The front bearing of a servo motor must stay put under 100 N of thrust toward the rear, so something has to clamp its 52 mm outer ring into the aluminium end shield. Measured from the motor's mounting face, the ring's rear face lies at 28 mm and stands 0.2 mm proud of the shield, which has a 78.4 mm recess round it and three M4 threads on a 66 mm circle at 30°, 150° and 270°. Inside, the 33.6 mm inner ring and a 31 mm shaft collar turn freely, and a winding begins at 36 mm; 1,500 are needed a year.

A flat ring does the job, and 1,500 a year don't pay for a stamping die, so it is laser cut from 5 mm S235, then drilled, countersunk and zinc plated.

Its 78 mm outside drops into the recess and centres it. The 46 mm hole leaves a 3 mm ledge on the outer ring and 6 mm of air round the inner one. Because the bearing stands 0.2 mm proud, the plate touches the ring before the shield, and the screws' force goes into the clamp.

The winding is only 8 mm behind the bearing, so the screw heads are countersunk flush. The plate's back is then at 33 mm, 3 mm clear. Below the 2.25 mm deep countersinks, 2.75 mm of plate remains.

The part in FreeCAD (millimetres):

```python
"""Bearing retainer. Z = 0 is the face that presses on the bearing, 28 mm behind the motor's mounting face; Z runs to the rear."""

import FreeCAD as App
import Part
from FreeCAD import Vector
from math import cos, radians, sin

clearance = {3: 3.4, 4: 4.5, 5: 5.5}
relief_d = 46
retainer_d = 78
retainer_thickness = 5
retainer_screw_circle, retainer_angles, countersink_d = 66, (30, 150, 270), 9


def polar(r, angle):
    return r * cos(radians(angle)), r * sin(radians(angle))


def on_circle(d, angles):
    return [polar(d / 2, a) for a in angles]


retainer_screws = on_circle(retainer_screw_circle, retainer_angles)

retainer = Part.makeCylinder(retainer_d / 2, retainer_thickness)
retainer = retainer.cut(Part.makeCylinder(relief_d / 2, retainer_thickness))

hole_r = clearance[4] / 2
sink_r = countersink_d / 2
sink_depth = sink_r - hole_r  # 90 degree countersink
for x, y in retainer_screws:
    retainer = retainer.cut(Part.makeCylinder(hole_r, retainer_thickness, Vector(x, y, 0)))
    retainer = retainer.cut(
        Part.makeCone(hole_r, sink_r, sink_depth, Vector(x, y, retainer_thickness - sink_depth))
    )

result = retainer
Part.show(result)
```
